The upper half of a circuit breaker's toggle is a pair of links, 40,000 pieces a year, each joining a 9.94 mm knee pin to a 7.94 mm crank pin 34 mm away, in a space from 4.2 to 8.6 mm from the middle plane. Taking the knee as origin and x toward the crank pin, the closed toggle must come to rest, 5 mm past its dead centre, against a fixed-axis shaft of 20 mm diameter at (11.2, 22.5); when open, a 20 mm roller stands at (21.2, -18.7) and must not be touched. The pair carries an estimated 4 kN of thrust at the peak of an 80 kA fault, and has to last 8,000 operations with grease from assembly only.

Besides joining two pins, this link is the toggle's stop. A horn of 5 mm radius rises beside the knee and meets the shaft at (11.2, 12.5), just as the toggle is 5 mm past centre. The thrust then holds it there: 4 kN x 9.9 / 22.8 mm presses the two horns on the shaft with 1.7 kN.

The underside is hollowed to a 12 mm radius. That leaves about 3 mm to the roller, where a straight edge would leave less than 1 mm.

At 4 mm thickness the link has 0.4 mm of side room. Half the thrust, 2 kN, presses with 50 MPa in the 10 mm knee bore and 63 MPa in the 8 mm one.

Such a flat outline is blanked, from 16MnCr5. The knee's rim is 3 mm, too narrow to pierce in 4 mm plate, so that hole is drilled. Case-hardening suits the horn and both bores, which are honed afterwards.

The model, in build123d:

```python
"""Upper link. Past dead centre its horn rests on the pole shaft. Its hollow underside clears the spring roller."""

from math import acos, atan2, cos, degrees, dist, radians, sin, sqrt
from build123d import *

def polar(start, length, angle):
    return (start[0] + length * cos(radians(angle)), start[1] + length * sin(radians(angle)))


def heading(start, end):
    return degrees(atan2(end[1] - start[1], end[0] - start[0]))


def turned(point, pivot, angle):
    return polar(pivot, dist(pivot, point), heading(pivot, point) + angle)


def elbow(a, first, b, second, hand):
    """The pin between two links that start at a and b; hand 1 lies to the left of the way from a to b."""
    span = dist(a, b)
    return polar(a, first, heading(a, b) + hand * degrees(acos((first**2 + span**2 - second**2) / (2 * first * span))))


BAR_T = 15
LOWER_BAR = (234, 85)
HEAD_H = 23
LOWER_HEAD_Z = LOWER_BAR[1] - (BAR_T + HEAD_H) / 2
CAGE_PIVOT = (216, LOWER_HEAD_Z)
CAGE_PIN = (205, 156)
CAGE_WIPE = 1.8
PIN_D = 8
DRIVE_LINK = 75.45
SHAFT = (118, 215)
SHAFT_D = 20
CRANK = 32
CRANK_CLOSED = elbow(SHAFT, CRANK, turned(CAGE_PIN, CAGE_PIVOT, -CAGE_WIPE), DRIVE_LINK, -1)
TOGGLE = 34
UPPER_LINK_T = 4
OVER_CENTRE = 5
HOOK = (62, 214)
HOOK_ARM = 40
HOOK_SET = elbow(HOOK, HOOK_ARM, CRANK_CLOSED, 2 * sqrt(TOGGLE**2 - OVER_CENTRE**2), -1)
KNEE_CLOSED = elbow(HOOK_SET, TOGGLE, CRANK_CLOSED, TOGGLE, 1)
KNEE_D = 10
TOGGLE_EYE = 8


def level(z=0, way=1):
    return Plane(origin=(0, 0, z), x_dir=(1, 0, 0), z_dir=(0, 0, way))


def discs(plane, d, *centres):
    with BuildSketch(plane) as sketch:
        with Locations(*[(u, sum(plane.y_dir) * v) for u, v in centres or [(0, 0)]]):
            Circle(d / 2)
    return sketch.sketch


def outline(plane, *corners):
    """A taut line, anticlockwise, round corners (u, v) and circles (u, v, radius); a negative radius is hollow."""
    up = round(sum(plane.y_dir))
    eyes = [((c[0], up * c[1]), c[2] if len(c) > 2 else 0) for c in corners][::up]
    pairs = list(zip(eyes, eyes[1:] + eyes[:1]))
    normals = [heading(a, b) - degrees(acos((ra - rb) / dist(a, b))) for (a, ra), (b, rb) in pairs]
    with BuildSketch(plane) as sketch:
        with BuildLine():
            for ((a, ra), (b, rb)), normal, following in zip(pairs, normals, normals[1:] + normals[:1]):
                Line(polar(a, ra, normal), polar(b, rb, normal))
                if rb:
                    bend = (following - normal) % 360 if rb > 0 else -((normal - following) % 360)
                    ThreePointArc(polar(b, rb, normal), polar(b, rb, normal + bend / 2), polar(b, rb, following))
        make_face()
    return sketch.sketch


shaft = polar((0, 0), dist(KNEE_CLOSED, SHAFT), heading(KNEE_CLOSED, SHAFT) - heading(KNEE_CLOSED, CRANK_CLOSED))
with BuildPart() as link:
    extrude(outline(level(), (0, 0, TOGGLE_EYE), (20, -17.5, -12), (TOGGLE, 0, TOGGLE_EYE), (shaft[0], shaft[1] - SHAFT_D / 2 - 5, 5)), UPPER_LINK_T)
    extrude(discs(level(), KNEE_D) + discs(level(), PIN_D, (TOGGLE, 0)), UPPER_LINK_T, mode=Mode.SUBTRACT)

result = link.part
```
